A battery pack slides into a plastic bay of a quadcopter and is changed at the field by hand. It must not rattle in flight, yet must push in and pull out easily. I need a soft filler for the free space; 60 a year.

Seen from the end of the bay, from its lower left corner:

- The bay is 47.5 mm wide and 48 high.
- The pack is 35 wide and 42 high with corners rounded to 3 mm. It stands on the floor, against ribs 2.2 mm off the left wall.
- That leaves 10.3 mm free at the right and 6 mm above.

The filler may take up to 30 mm of the bay's length, and it must stay put when the pack comes out. Packs differ slightly in size and swell a little with age.

The free space lies above the pack and to its right, so the pad is an L that fills both: 5.5 mm thick on top and 9.8 at the side, ending 15 mm above the floor. One piece pushes the pack down onto the floor and left against the ribs.

It is soft foam, its outline cut from sheet 25 mm thick, so the sheet's thickness is the pad's length along the bay. It is stuck in place.

A full face pressing on the pack would drag. The flat faces therefore stand 0.5 mm clear, and only three rounded ridges touch: two on top, 20 mm apart, and one at the side. Each stands 2.5 mm proud, so the pack squeezes it by 2 mm. On top that is a quarter of the foam's 8 mm there, which leaves it travel for a larger or swollen pack.

The model, in build123d:

```python
"""Foam pad."""

from build123d import *

BOX_W = 104
DECK_Z = 54
WALL = 3
BOX_ROUND = 2
BAY_W, BAY_H = (BOX_W - 3 * WALL) / 2, DECK_Z - 2 * WALL
STRAP_T = 1.2
STRAP_POST_T = 4
RIB_T = STRAP_POST_T - WALL + STRAP_T
PACK_W = 35
PACK_H = 42
FOAM_L = 25
FOAM_FOOT = 18
FOAM_PLAY, FOAM_SQUEEZE, RIDGE_PITCH, RIDGE_RISE = 0.5, 2, 20, 7


def foam_corners(foot):
    """The foam over and beside a pack, seen from the rear, from the bay's lower left corner."""
    x, z = RIB_T + PACK_W + FOAM_PLAY, PACK_H + FOAM_PLAY
    return [(RIB_T, z), (x, z), (x, foot - WALL), (BAY_W, foot - WALL), (BAY_W, BAY_H), (RIB_T, BAY_H)]


def foam_ridges(foot):
    """Two ridges on top of the pack and one at its side; as cut, before the pack squeezes the foam by a quarter on top and by a sixth at the side."""
    x, z = foam_corners(foot)[1]
    with BuildSketch() as ridges:
        with Locations(*[(RIB_T + (PACK_W + side * RIDGE_PITCH) / 2, z) for side in (-1, 1)], (x, foot - WALL + RIDGE_RISE)):
            Circle(FOAM_PLAY + FOAM_SQUEEZE)
    return ridges.sketch


with BuildPart() as pad:
    with BuildSketch() as outline:
        Polygon(*foam_corners(FOAM_FOOT), align=None)
        fillet(outline.vertices(), BOX_ROUND)
        add(foam_ridges(FOAM_FOOT))
    extrude(amount=FOAM_L)

result = pad.part
```
